- Moving part of the rear handle of a 14 kg robotic mower. One hand lifts the mower by it, and its swing tells the electronics to stop the blade.
- Datum: the level hinge axis, at mid-width.
- Handle ends: walls 3 mm thick, inner faces 80.5 mm to each side. Their slots take a 6 mm pin on the axis and stop the swing at 12°. Ahead of the grip a low, curved wall joins the ends. Its top lies 1 mm above the axis, its rear face 6.6 mm behind the axis at mid-width and 4.4 mm ahead of it at the ends.
- Cover below: its top lies 9.4 mm under the axis. The slots are open below; a rib on the cover closes each one 3.1 mm under the axis and bears the pin. Fingers come in from below and behind.
- Two return springs, 6 mm outside, 17.5 mm free, about 1 N/mm. Upper seats: 87.5 mm aside, 9.6 behind, 5 above.
- A 6 x 2 mm magnet must ride close to a sensor on the left, 84.5 mm aside and 18 below.
- Load: 140 N upward, 20.5 mm behind the axis, or 140 N to the rear.
- It must swing at under 15 N.
- Outdoors, sun and rain; 15,000 a year.

The hand needs a smooth, hollow bar that is stiff both upward and to the rear. I mould it in PP-GF30 as a 3 mm shell, open at the front and below for the fingers. Its rear skirt, 34 mm high, takes the lift: 140 N x 160 mm / 4 gives about 10 MPa in the skirt alone. The top, 25 mm deep, takes the rearward pull at about 18 MPa. The fingers hook under the skirt's lower edge, and square corners there would dig into them under the mower's 14 kg. Both corners are therefore rounded to 1.2 mm, which leaves 0.6 mm flat between them. The mould parts at the top of the outer round, so that its lower half forms both.

Pins of 6 mm stand on both ends. Behind each pin a lug carries the spring in a shallow seat and also stops the swing. Lifting puts 140 x 20.5 / 9.6 = 300 N on the two lugs. At 8.4 x 4.4 mm they see about 20 MPa.

The springs sit 11.4 mm long, so the grip starts to move at about 6 N. The left lug has a pocket under its spring for the magnet, which therefore cannot fall out. The end walls step up to the pins' axis, so a plain two-plate mould can form the pins.

The part in CadQuery (millimetres):

```python
"""Grip, drawn where it sits on the mower: the hinge axis runs along x at y = 301, z = 167, with mid-width at x = 0. x points left, y to the rear, z up."""

import math
import cadquery as cq

WALL = 3
SHUT_OFF = 3.5  # an edge leans this much where the halves of its mould shut on each other
RIM = [(-400, 102), (0, 152), (400, 152)]  # y, z of the tub's edge
RIM_Z = RIM[-1][1]
SEAL_GAP = 2.6
TAIL_Y = 7
HANDLE_R = (298, 325)
HANDLE_Z = 178
HANDLE_SKIRT_Z = 146
HANDLE_SEAT = RIM_Z + SEAL_GAP + WALL
GRIP_HALF, GRIP_PROUD, GRIP_GAP = 80, 2.5, 0.5
GRIP_PIVOT = (301, 167)
GRIP_PIN_D = 6
GRIP_EDGE_R = 1.2  # on both corners of the skirt's lower edge
GRIP_LUG, GRIP_LUG_W, GRIP_LUG_Z, GRIP_SPRING_Z, GRIP_MAGNET = (87.5, 310.6), 8.4, 162, (160.6, 172), (6, 2)  # each lug bears a spring and stops the swing; the left one carries a magnet


def lean(degrees):
    return math.tan(math.radians(degrees))


def turned(profile):
    """A profile (r, z) revolved about the upright axis at TAIL_Y."""
    return cq.Workplane("XZ", origin=(0, TAIL_Y, 0)).polyline(profile).close().revolve(360, (0, 0), (0, 1))


def handle_seat():
    """All below the handle: it stands on the cover, and its skirt hangs behind it."""
    r = HANDLE_R[1] - 3.2
    return turned([(230, 100), (360, 100), (360, HANDLE_SKIRT_Z), (r + (HANDLE_SEAT - HANDLE_SKIRT_Z) * lean(SHUT_OFF), HANDLE_SKIRT_Z), (r, HANDLE_SEAT), (230, HANDLE_SEAT)])


def grip_form(t):
    """The grip as a solid, moved in by t. Its hollow is open at the front and below, where the fingers come in."""
    front, back, top, foot = HANDLE_R[0] + 4.2 - 3 * t, HANDLE_R[1] + GRIP_PROUD - t, HANDLE_Z + GRIP_PROUD - t, HANDLE_SKIRT_Z - 10
    ring = turned([(front - (top - foot) * lean(SHUT_OFF), foot), (back + 0.6, foot), (back - 0.2, top), (front, top)])
    ring = ring.faces(">Z").edges(cq.selectors.RadiusNthSelector(-1)).fillet(11 - t)
    if not t:
        ring = ring.faces(">Z").edges(cq.selectors.RadiusNthSelector(0)).fillet(2)
    ends = (
        cq.Workplane("XY", origin=(0, 300, foot - 1))
        .rect(2 * (GRIP_HALF - t + 0.2), 200.4)
        .extrude(200 - (foot - 1), taper=0.6)
    )
    return ring.intersect(ends)


def grip_seat():
    """All below the grip: its end walls step up to the axis of its pins."""
    (y, z), step = GRIP_PIVOT, GRIP_LUG[1] - GRIP_LUG_W / 2 - 0.6
    return handle_seat().union(
        cq.Workplane("YZ", origin=(-120, 0, 0))
        .polyline([(y - 40, 120), (step, 120), (step, HANDLE_SEAT), (step - 1.2, z), (y - 40, z)])
        .close()
        .extrude(240)
    )


GRIP_SPRING = (0.6, 6, 7, 17.5, GRIP_SPRING_Z[1] - GRIP_SPRING_Z[0])

(y, z), (lug_x, lug_y), w = GRIP_PIVOT, GRIP_LUG, GRIP_LUG_W / 2

pin = (
    cq.Workplane("YZ", origin=(GRIP_HALF - 1, y, z))
    .circle(GRIP_PIN_D / 2)
    .extrude(1 + GRIP_GAP + WALL)
)
lug = (
    cq.Workplane("XY", origin=(0, 0, HANDLE_SEAT))
    .moveTo(GRIP_HALF - 2, lug_y - w)
    .lineTo(lug_x + 0.1, lug_y - w)
    .tangentArcPoint((lug_x + w, lug_y - 0.1), relative=False)
    .lineTo(lug_x + w, lug_y + 0.1)
    .tangentArcPoint((lug_x + 0.1, lug_y + w), relative=False)
    .lineTo(GRIP_HALF - 2, lug_y + w)
    .close()
    .extrude(GRIP_LUG_Z - HANDLE_SEAT, taper=0.6)
)

grip = (
    grip_form(0)
    .cut(grip_form(WALL))
    .cut(grip_seat())
    .faces("<Z").edges().fillet(GRIP_EDGE_R)  # the fingers hook under this edge
    .union(pin)
    .union(pin.mirror("YZ"))
    .union(lug)
    .union(lug.mirror("YZ"))
)
grip = (
    grip.copyWorkplane(cq.Workplane("XY", origin=(0, 0, GRIP_LUG_Z)))
    .pushPoints([(lug_x, lug_y), (-lug_x, lug_y)])
    .hole(GRIP_SPRING[1] + 0.2, GRIP_LUG_Z - GRIP_SPRING_Z[0])
)
grip = (
    grip.copyWorkplane(cq.Workplane("XY", origin=(0, 0, GRIP_SPRING_Z[0])))
    .pushPoints([GRIP_LUG])
    .hole(GRIP_MAGNET[0] - 0.06, GRIP_MAGNET[1])  # the magnet is pressed down to the floor, and the spring stands on it
)

result = grip
```
